A thin round guard of 2 mm sheet, 286 mm across outside, is split lengthwise into two halves. Four M6 screws hold it to posts inside it. A band round the guard is to spread the force of the screws and keep the sheet's edge round.

- The screws stand at 90° to each other, 13 mm from the guard's rear edge, two in each half.
- A fixed guard begins 4 mm behind that edge, and this one turns past it.
- The band must go on and come off from the side, with the same screws.
- Two like pieces are to make up the full circle.
- Indoors; light knocks only. 600 pieces are needed a year.

One closed hoop would have to be threaded over the whole forearm, so the band is two half rings. Each is cut from 3 mm DC01 and rolled to an inner radius of 143 mm, the outside of the guard. At 3 mm it is thicker than the sheet below, and it takes the pressure of the screw heads.

It is 26 mm wide with the holes in the middle, 13 mm from each edge. The band therefore ends flush with the guard and stays 4 mm clear of the fixed one. It also has no front or back, so it can't be fitted the wrong way round.

Each half spans 179.6°, which leaves about 1 mm at the joints. The two holes are 6.6 mm wide and lie 45° to each side of the middle, so one part serves both sides. It is tumbled and powder-coated.

The part in build123d (millimetres):

```python
"""Drum band."""

import math
from typing import NamedTuple
from build123d import *

PITCH = {3: 0.5, 4: 0.7, 5: 0.8, 6: 1, 8: 1.25, 10: 1.5, 12: 1.75, 14: 2, 16: 2, 20: 2.5}
CORE_DRILL = {3: 2.5, 4: 3.3, 5: 4.2, 6: 5, 8: 6.8, 10: 8.5, 12: 10.2, 14: 12, 16: 14, 20: 17.5}
CLEAR = {3: 3.4, 4: 4.5, 5: 5.5, 6: 6.6, 8: 9, 10: 11, 12: 13.5, 16: 17.5, 20: 22}
LEAD_IN = 0.8
CENTRE = ((0, 0),)


class Holes(NamedTuple):
    """Like holes at points of a plane whose z looks out of the metal. kind: drill, tap or ream; sink: the diameter of a countersink."""
    on: Plane
    at: tuple
    d: float
    depth: float
    kind: str = "drill"
    sink: float = 0

    @property
    def drill(self):
        return {"drill": self.d, "tap": CORE_DRILL.get(self.d), "ream": round(self.d - (0.3 if self.d <= 13 else 0.5), 1)}[self.kind]

    @property
    def drilled(self):
        return self.depth + {"drill": 0, "tap": 2 * PITCH.get(self.d, 0), "ream": 0}[self.kind]


class Seat(NamedTuple):
    """Round faces milled at points of a plane, from radius inner to outer, with all metal gone up to height. fit: the outer wall is a pilot bore with a lead-in."""
    on: Plane
    inner: float
    outer: float
    height: float
    fit: bool = False
    at: tuple = CENTRE


class Pad(NamedTuple):
    """A flat face of any outline, milled free up to height."""
    on: Plane
    points: tuple
    height: float


class Shell(NamedTuple):
    """Rolled sheet about z from angle start to end. cutouts: (angle, angle, z, z). edge: the break on its cut edges."""
    radius: float
    t: float
    length: float
    start: float
    end: float
    holes: tuple = ()
    cutouts: tuple = ()
    edge: float = 0


def oblong(x0, y0, x1, y1, r=0):
    return (x0, y0, r), (x1, y0, r), (x1, y1, r), (x0, y1, r)


def facing(way, x=0, y=0, z=0):
    normal = [int(way[0] + "1") * (way[1] == axis) for axis in "XYZ"]
    return Plane((x, y, z), x_dir=(0, 1, 0) if way[1] == "X" else (1, 0, 0), z_dir=normal)


def radial(r, angle, z, about=Plane.XY, lean=0):
    """The plane that looks outward at radius r, that angle and height z of another plane, and leans back."""
    return Plane(about.location * Rot(0, 0, angle) * facing("+X", r, 0, z).location * Rot(-lean, 0, 0))


def placed(plane, x=0, y=0, z=0, turn=0):
    return plane.location * Pos(x, y, z) * Rot(0, 0, turn)


def half_shell(radius, t, length, middle, screws, at, cutouts=()):
    """Half a drum round the angle middle, with a hole for each of the screws that falls in it."""
    holes = tuple(Holes(radial(radius + t, a, at), CENTRE, CLEAR[6], t) for a in screws if math.cos(math.radians(a - middle)) > 0)
    return Shell(radius, t, length, middle - 89.8, middle + 89.8, holes, cutouts)


DRUM_RADIUS = 141
FRONT_SIDE = 45
POST_ANGLES = (0, 90, 180, 270)
DRUM_BAND = half_shell(DRUM_RADIUS + 2, 3, 26, FRONT_SIDE, POST_ANGLES, 13)


def corners(points):
    """A closed outline as lines (start, end) and arcs (start, middle, end). A point's third number rounds its corner, or chamfers it if negative."""
    ends = []
    for before, here, after in zip((points[-1], *points), points, (*points[1:], points[0])):
        p, size = Vector(*here[:2]), here[2] if len(here) > 2 else 0
        u, v = (Vector(*before[:2]) - p).normalized(), (Vector(*after[:2]) - p).normalized()
        half = math.radians(u.get_angle(v)) / 2
        if size > 0:
            ends.append((p + u * size / math.tan(half), p + (u + v).normalized() * size * (1 / math.sin(half) - 1), p + v * size / math.tan(half)))
        else:
            ends.append((p - u * size, p - v * size) if size else (p,))
    runs = [run for a, b in zip(ends, (*ends[1:], ends[0])) for run in (a, (a[-1], b[0]))]
    return [run for run in runs if (run[0] - run[-1]).length > 1e-6]


def closed(runs):
    face = Face(Wire([Edge.make_line(*run) if len(run) == 2 else Edge.make_three_point_arc(*run) for run in runs]))
    return face if face.normal_at().Z > 0 else -face


def outline(points, plane=Plane.XY):
    return plane * closed(corners(points))


def turned(profile, plane=Plane.XY):
    """The solid that a profile of (radius, height) sweeps about a plane's normal."""
    return plane * Solid.revolve(outline(profile, Plane.XZ), 360, Axis.Z)


def prism(points, low, high, plane=Plane.XY):
    return Solid.extrude(outline(points, plane.offset(low)), plane.z_dir * (high - low))


def hole_profile(holes):
    r, core = holes.d / 2, holes.drill / 2
    mouth = ((holes.sink / 2, 0.5), (holes.sink / 2, 0), (r, r - holes.sink / 2)) if holes.sink else ((r, 3),)
    step = ((r, -holes.depth), (core, -holes.depth)) if core < r else ()
    return (0, mouth[0][1]), *mouth, *step, *[(core, -holes.drilled)] * (holes.kind != "ream"), (0, -holes.drilled - 0.6 * core)


def seat_profile(seat):
    wall = ((seat.outer, seat.height - LEAD_IN), (seat.outer + LEAD_IN, seat.height), (seat.outer + LEAD_IN, seat.height + 0.5)) if seat.fit else ((seat.outer, seat.height),)
    return (seat.inner, 0), (seat.outer, 0), *wall, (seat.inner, wall[-1][1])


def cutters(feature):
    if isinstance(feature, Pad):
        return [prism(feature.points, 0, feature.height, feature.on)]
    one = turned(seat_profile(feature) if isinstance(feature, Seat) else hole_profile(feature))
    return [placed(feature.on, *point) * one for point in feature.at]


def bore(*all_holes):
    add([tool for holes in all_holes for tool in cutters(holes)], mode=Mode.SUBTRACT)


def cut_edges(sheet, t):
    """The edges along which a sheet's two sides meet its cut faces."""
    def square(edge):
        a, b = (face.normal_at(edge @ 0.5) for face in sheet.faces() if edge in face.edges())
        return abs(a.dot(b)) < 0.5
    return [edge for edge in sheet.edges() if not math.isclose(edge.length, t, abs_tol=0.01) and square(edge)]


shell = DRUM_BAND

def sector(start, end, low, high, extra):
    wall = oblong(shell.radius - extra, low, shell.radius + shell.t + extra, high)
    return Rot(0, 0, start) * Solid.revolve(outline(wall, Plane.XZ), end - start, Axis.Z)
with BuildPart() as part:
    add(sector(shell.start, shell.end, 0, shell.length, 0))
    for cutout in shell.cutouts:
        add(sector(*cutout, 1), mode=Mode.SUBTRACT)
    if shell.edge:
        chamfer(cut_edges(part.part, shell.t), shell.edge)
    if shell.holes:
        bore(*shell.holes)

result = part.part
```
